The rear legs of a drone's landing gear lean 7 degrees and would spread on a hard landing. We need the rod that ties them together.

At the rod's height the legs, 28 mm tubes, stand 394 mm apart between their axes. Each carries a clamp with a level bore of 18.1 mm that reaches 48 mm inward from the leg's axis. The rod must not touch the legs.

A 2 g landing on the two rear feet pulls the rod with about 240 N. It stands in wet crops and is hosed down daily. The yearly number is 30,000.

The clamps fix the outside at 18 mm, which leaves length, wall and material.

I stop the rod 18 mm short of each leg's axis, which makes it 358 mm long. Its ends then clear the leaning tubes by about 3 mm, and 30 mm of rod lies in each clamp.

The pull is small. A 1.5 mm wall has 78 mm² of section, so 240 N gives 3.1 MPa. Strength therefore does not decide the wall, and a solid bar would only add weight; the tube weighs about 75 g.

It is 6061-T6 tube, sawn square and anodised against the wet. The clamps hold it by friction, so it needs no holes, and it can go in either way round.

The part in build123d (millimetres):

```python
"""Rear cross rod."""

import math
from build123d import *

CUT = Mode.SUBTRACT
PAIR = (1, -1)
TRACK, LEAN = 448, 7
REAR, FRONT = -1, 1
PIVOT = {REAR: (-230, 576), FRONT: (290, 456)}
HINGE_CANT = 5.5
FRONT_LEG = [(PIVOT[FRONT][0] + (PIVOT[FRONT][1] - v) * math.tan(math.radians(HINGE_CANT)), v) for v in (14, 403)]  # in line with the hinge
HOOP = [(-249, 522), (-415, 14), (-260, 14), (-148, 124), (85, 112), (188, 14), *FRONT_LEG]
ROD_D = 18
ROD_WALL = 1.5
ROD_V = {REAR: 220, FRONT: 180}
ROD_START = 18


def side_place(side, u, v, w=0, turn=0):
    """A place on the right (1) or left (-1) side plane, z outward; turn lifts its forward end."""
    lean = math.radians(LEAN)
    plane = Plane((side * TRACK / 2, 0, 0), x_dir=(0, side, 0), z_dir=(side * math.cos(lean), 0, math.sin(lean)))
    return Location(plane) * Pos(side * u, v, w) * Rot(0, 0, side * turn)


CORNERS = [(end, side) for end in (REAR, FRONT) for side in PAIR]
LEG_LINE = {REAR: (HOOP[0], HOOP[1]), FRONT: (HOOP[-1], HOOP[-2])}
LEG_RAKE = {end: math.degrees(math.atan2(foot[0] - top[0], top[1] - foot[1])) for end, (top, foot) in LEG_LINE.items()}
LEG_TOPS = [side_place(side, *LEG_LINE[end][0], 0, LEG_RAKE[end]) for end, side in CORNERS]
ROD_ENDS = [top * Pos(0, (ROD_V[end] - LEG_LINE[end][0][1]) / math.cos(math.radians(LEG_RAKE[end])), 0) for top, (end, side) in zip(LEG_TOPS, CORNERS)]
ROD_HALF = {REAR: round(ROD_ENDS[0].position.X - ROD_START), FRONT: round(ROD_ENDS[2].position.X - ROD_START)}
end = REAR

with BuildPart() as part:
    with BuildSketch(Plane.YZ):
        Circle(ROD_D / 2)
        Circle(ROD_D / 2 - ROD_WALL, mode=CUT)
    extrude(amount=ROD_HALF[end], both=True)

result = part.part
```
